Fix a dial indicator's pointer to its arbor. The pointer is a 0.3 mm aluminium blade with a 1.9 mm hole. The arbor ends in a 1:50 taper, 1.1 mm long and 0.915 mm at its thick end, above a small shoulder. Call that shoulder zero.

The scale's face is level with zero and the pointer sweeps over it, so the blade's underside needs about 0.3 mm of air. The crystal's inside is at 1.7 mm. The pointer must not slip when the hand stops suddenly, yet a watchmaker must be able to pull it off and push it back. Push with 60 N at most; a tight one may then stop 0.35 mm short of the shoulder. The volume is 2,000 a year, in a closed, dry case.

A 0.3 mm blade cannot grip a taper by itself, so a small brass hub carries it. The hub is 1.1 mm high and uses the taper's full length. It leaves 0.6 mm under the crystal, or 0.25 mm if it stops short.

The bore is 0.9 mm H7. That is nominally 0.015 mm under the taper's thick end, so it wedges on by hand pressure and pulls off again. It is drilled at 0.85 mm and broached, since a drill alone would not hold H7.

The blade sits on a 1.7 mm neck between a 4.3 mm flange above and a lip below. The lip is riveted out to 2.3 mm, wider than the blade's hole, and its 0.3 mm thickness gives the air over the scale. C260 brass takes that riveting. The hub is turned from bar and nickel plated.

CAD program (FreeCAD, mm):

```python
"""Pointer hub."""

import FreeCAD as App
import Part
from FreeCAD import Vector

FOIL = 0.3
POINTER_HUB = 4.3
HUB_BORE = 0.9
HUB_NECK = 1.7
HUB_LIP = 2.3
HUB_H = 1.1

flange_d = POINTER_HUB

lip = Part.makeCylinder(HUB_LIP / 2, FOIL)
neck = Part.makeCylinder(HUB_NECK / 2, FOIL, Vector(0, 0, FOIL))
flange = Part.makeCylinder(flange_d / 2, HUB_H - 2 * FOIL, Vector(0, 0, 2 * FOIL))
bore = Part.makeCylinder(HUB_BORE / 2, HUB_H + 2, Vector(0, 0, -1))

piece = lip.multiFuse([neck, flange]).cut(bore).removeSplitter()

result = piece
Part.show(result)
```
